A drone's battery slides out through the tail and is held there by one latch, worked by a thumb. Design the latch. Coordinates: x from centre, y forward, z up, with the battery home.
- Fixing place, under the battery: a face at z 5.4 from y -25 to -15, recessed to z 6.3 inside x ±8.7 and y -23.5 to -16.2, with two 1.8 mm pegs at (±5, -20).
- Channel: 20.3 mm wide, front end at y -14.2, roof at z 6.3, open below and at the tail, y -67.
- Catch on the craft: a ridge over x ±7, front face y -53.3, top z 2.85. The floor before it is at z 1.2 as far as y -52, and from there forward at z 2.
- Thumb access from below, behind y -55, through an opening 17.6 mm wide at its front and 22.8 mm at y -63.
- It must click home when the battery is pushed in, and let go with less than 8 N of thumb force.
- It holds 44 N in a drop.
- The same thumb then pulls the battery out against its connector.
- 100,000 a year.

The latch must bend at every battery change yet hold 44 N, so it is a long ABS spring that takes the load along its length. Moulding adds the catch and thumb pad in the same piece.

The tongue is 19.4 mm wide. It tapers from 2.4 mm at the root to 1.3 mm at the catch, which spreads the bending along it. To clear the ridge the barb rises 0.85 mm, 28 mm from the root. Even at full thickness throughout, the strain would be 1.5 × 2.4 × 0.85 / 28² = 0.4 % and the force about 6 N; the taper lowers both.

The barb is 8 mm wide and overlaps the ridge by 0.85 mm, so 44 N presses with 6.5 MPa. Its rear face is upright to hold, and its front slopes to ride over the ridge. The load presses the tongue lengthwise and turns the barb down toward the floor, not off the ridge.

Four curved ribs give grip, and a lip round the tail end lets the thumb pull. Two 2 mm holes fit the pegs, which only place the tongue: an ultrasonic weld to the rim round them holds it, and makes the fixed root that the sums above take. The model leaves out the weld's energy director, a ridge about 0.4 mm high that one of the two faces needs before the moulds are cut.

The model, in build123d:

```python
"""Latch tongue."""

import math
from build123d import *

WALL = 1.2
THIN = 1.0
DRAFT = 0.7
CORNER_R = 0.6
PACK_W = 12.3
PACK_Z = 3
PACK_FRONT = 1
PACK_R = CORNER_R + THIN
PACK_PLAN = [(0, -67.5, 50), (PACK_W, -65.9, PACK_R), (PACK_W, PACK_FRONT, PACK_R)]
LATCH_W = 9.7
LATCH_ROOT = -25
LATCH_END = -15
LATCH_RIDGE_Y = -53.3
BARB_Y, BARB_Z, LATCH_T, LATCH_PEGS = LATCH_RIDGE_Y + 0.3, 2, 2.4, [(5, -20), (-5, -20)]
GRIP_RIBS, GRIP_LIP_Z = [(-57.4, 5.8), (-59.7, 7.4), (-62, 8.8), (-64.3, 9.4)], 0.7
CELL_Z = 7.3


def lean(height, draft=DRAFT):
    return abs(height) * math.tan(math.radians(draft))


def flipped(points):
    return [(-p[0], *p[1:]) for p in reversed(points)]


def both(half):
    """The whole plan from its right half."""
    return [*half, *flipped([p for p in half if p[0]])]


def rectangle(x0, x1, y0, y1, r=0):
    return [(x0, y0, r), (x1, y0, r), (x1, y1, r), (x0, y1, r)]


def outline(points, inset=0, z=0):
    """A sketch at height z through anticlockwise corners (x, y, radius), moved in by inset."""
    spots, count = [Vector(p[0], p[1], z) for p in points], len(points)
    ways = [(spots[(k + 1) % count] - spots[k]).normalized() for k in range(count)]
    corners = []
    for k, point in enumerate(points):
        before, after = ways[k - 1], ways[k]
        inward = Vector(-before.Y - after.Y, before.X + after.X) / (1 + before.dot(after))
        at, turn = spots[k] + inward * inset, math.atan2(before.cross(after).Z, before.dot(after))
        if len(point) < 3 or not point[2]:
            corners.append([at])
            continue
        radius = max(point[2] - math.copysign(1, turn) * inset, 0.2)
        reach, rise = radius * math.tan(abs(turn) / 2), math.copysign(radius / math.cos(turn / 2) - radius, turn)
        corners.append([at - before * reach, at + inward.normalized() * rise, at + after * reach])
    edges = []
    for corner, following in zip(corners, corners[1:] + corners[:1]):
        edges += [Edge.make_three_point_arc(*corner)] if len(corner) > 1 else []
        edges.append(Edge.make_line(corner[-1], following[0]))
    return Face(Wire(edges))


def stack(*sketches):
    """A ruled loft through sketches."""
    return Solid.make_loft([sketch.outer_wire() for sketch in sketches], ruled=True)


def prism(points, z0, z1, draft=0, inset=0):
    """An outline drawn at z0 and extruded to z1, narrowing by the draft."""
    if draft:
        return stack(outline(points, inset, z0), outline(points, inset + lean(z1 - z0, draft), z1))
    return Solid.extrude(outline(points, inset, z0), (0, 0, z1 - z0))


def across(profile, x0, x1, draft=0):
    """A side profile (y, z) extruded from x0 to x1."""
    return Plane.YZ * prism(profile, x0, x1, draft)


def cone(at, d, z0, z1, draft=0):
    """A round of diameter d at z0, narrowing toward z1."""
    plane = Plane((at[0], at[1], z0), x_dir=(1, 0, 0), z_dir=(0, 0, math.copysign(1, z1 - z0)))
    if draft:
        return Solid.make_cone(d / 2, d / 2 - lean(z1 - z0, draft), abs(z1 - z0), plane)
    return Solid.make_cylinder(d / 2, abs(z1 - z0), plane)


def cut(solids):
    add(solids, mode=Mode.SUBTRACT)


def holes(places, d, mouth, floor, draft=0):
    cut([cone(at, d, mouth, floor, draft) for at in places])


PACK_SEAM = PACK_Z + WALL

plan, thumb, pad_front = both(PACK_PLAN), both([(LATCH_W, -72), (LATCH_W, -63), (8.2, -55)]), -55.3
with BuildPart() as tongue:
    # The tongue thickens toward its root
    spine = [(-68, PACK_Z), (LATCH_END, PACK_Z), (LATCH_END, PACK_Z + LATCH_T), (LATCH_ROOT, PACK_Z + LATCH_T), (LATCH_RIDGE_Y, PACK_SEAM + 0.1), (-68, PACK_SEAM - 0.25)]
    add(across(spine, -LATCH_W, LATCH_W) & prism(plan, 0, CELL_Z))
    holes(LATCH_PEGS, 2, PACK_Z, PACK_Z + LATCH_T)

    # Thumb pad with its curved ribs, a lip to pull on, and the barb that drops in front of the craft's ridge
    add(across([(-68, 2.6), (pad_front, 1.2), (pad_front, PACK_Z + 0.5), (-68, PACK_Z + 0.5)], -10, 10) & prism(thumb, 0, 5) & prism(plan, 0, 5))
    for y, half in GRIP_RIBS:
        top = 0.6 + (pad_front - y) * 0.11
        arc = cone((0, y + 22), 45, PACK_Z, top) - cone((0, y + 22), 43, PACK_Z, top)
        add(arc & prism(rectangle(-half, half, y - 2, y + 4), 0, 5) & prism(thumb, 0, 5, inset=0.2))
    add((prism(plan, GRIP_LIP_Z, PACK_Z) - prism(plan, 0, 5, inset=THIN)) & prism(rectangle(-LATCH_W, LATCH_W, -72, -63), 0, 5))
    add(across([(BARB_Y, PACK_Z + 0.1), (BARB_Y, BARB_Z), (BARB_Y + 0.8, BARB_Z), (BARB_Y + 3.2, PACK_Z + 0.1)], -4, 4))

result = tongue.part
```
